Needed: the journal of a small suspension pivot, 160 a year, for a robot that works in dusty and wet fields.

The pivot has a housing with two bronze bushes of 12 mm bore. Over the bushes' flanges it measures 52.4 mm. A rocker plate lies at each end, and one M8 bolt runs through everything and is tightened to 8 kN. The holes in the plates are 8.2 mm.

- The bolt must lock both plates to the journal, so that they turn together.
- However tight the bolt, the housing must stay free, with under 1 mm of end play.
- The pivot carries up to 2.2 kN across its axis and rocks through about 19 degrees.
- Wear should fall on the bushes, which are pressed in and can be replaced.

The journal has to be longer than the housing so that the bolt clamps the plates onto its ends and not onto the flanges. At 53 mm it leaves 0.6 mm of end play beyond the 52.4 mm.

Its outside is 11.9 mm, which runs with 0.1 mm of clearance in the 12 mm bushes. That tolerates some dirt and a slight misalignment between the two. The bore is 8.2 mm, like the holes in the plates, so the M8 bolt locates all three.

After 0.3 mm chamfers each end face keeps about 39 mm², and 8 kN puts 200 MPa on it. Mild steel would be near its limit. C45 is stronger, and it is harder than the bronze, so the bushes wear first.

It is turned from bar with fine chamfers that won't scrape the bushes on the way in, then zinc-plated. The zinc is thin and soft and will soon rub off where the bushes run, so the journal must be greased there when it goes in, and again whenever the pivot is opened, or the bare steel will rust.

The model, in CadQuery:

```python
"""Link sleeve."""

import cadquery as cq

FINE_EDGE = 0.3
ROCKER_X = 26.5
PIN_HOLE = 8.2
LINK_PIN_D = 12

sleeve = (
    cq.Workplane("XY")
    .circle((LINK_PIN_D - 0.1) / 2)
    .circle(PIN_HOLE / 2)
    .extrude(ROCKER_X, both=True)
    .faces("|Z")
    .edges()
    .chamfer(FINE_EDGE)
)

result = sleeve
```
